Two upright side rails of a robot car, 108 mm apart over their outer faces, have to be tied together at the front and at the rear. Each rail offers a flat tab, 13 mm wide and 22 mm long, with two M3 threads; from the middle of the joint the threads lie at ±46 mm across the car and ±6 mm along the tab. The tabs lean at 45 degrees. When the car turns on the spot, the tyres' side grip tries to tip each end of a rail sideways with a moment of about 0.1 N m about the car's long axis. Indoor use; 4,000 pieces a year.

All four threads lie in one plane, so a flat plate does the job and needs no bend. I cut it by laser from 1.5 mm aluminium 5052-H32 and coat it black. It is 108 mm long, flush with the rails' outer faces, and 25 mm wide, which covers the 22 mm tabs.

Because the plate leans at 45 degrees, about 0.07 N m of the tipping moment bends it flatwise. The weakest section is across the two 82 x 6 mm windows, where an 8.5 mm middle bar and two 2.25 mm edge bars remain. Their section modulus is 13 x 1.5² / 6 = 4.9 mm³, so the stress is about 15 MPa, far below this alloy's yield. The windows save about 4 g.

The four holes are 3.4 mm, so that the M3 screws still enter when both rails are slightly out.

CAD program (FreeCAD, mm):

```python
"""Cross plate."""

import FreeCAD as App
import Part
from FreeCAD import Vector

SIDES = (1, -1)
M3_CLEAR = 3.4
SHEET = 1.5
RAIL_Y = 54  # outer face
CROSS_W, CROSS_BAR, CROSS_WINDOW, CROSS_R = 25, 8.5, (82, 6), 2
CROSS_SCREW_PITCH = 12
POST_Y = 46
CROSS_HOLES = [(s * POST_Y, t * CROSS_SCREW_PITCH / 2) for s in SIDES for t in SIDES]
CROSS_WINDOW_Y = (CROSS_BAR + CROSS_WINDOW[1]) / 2


def rounded_plate(length, width, radius, y=0):
    """Sheet-thick plate centred on (0, y), with rounded corners."""
    box = Part.makeBox(length, width, SHEET, Vector(-length / 2, y - width / 2, 0))
    corners = [e for e in box.Edges if e.BoundBox.ZLength > SHEET / 2]
    return box.makeFillet(radius, corners)


plate = rounded_plate(2 * RAIL_Y, CROSS_W, CROSS_R)
windows = [rounded_plate(*CROSS_WINDOW, CROSS_R, y=s * CROSS_WINDOW_Y) for s in SIDES]
holes = [Part.makeCylinder(M3_CLEAR / 2, SHEET, Vector(x, y, 0)) for x, y in CROSS_HOLES]

result = plate.cut(windows + holes)
Part.show(result)
```
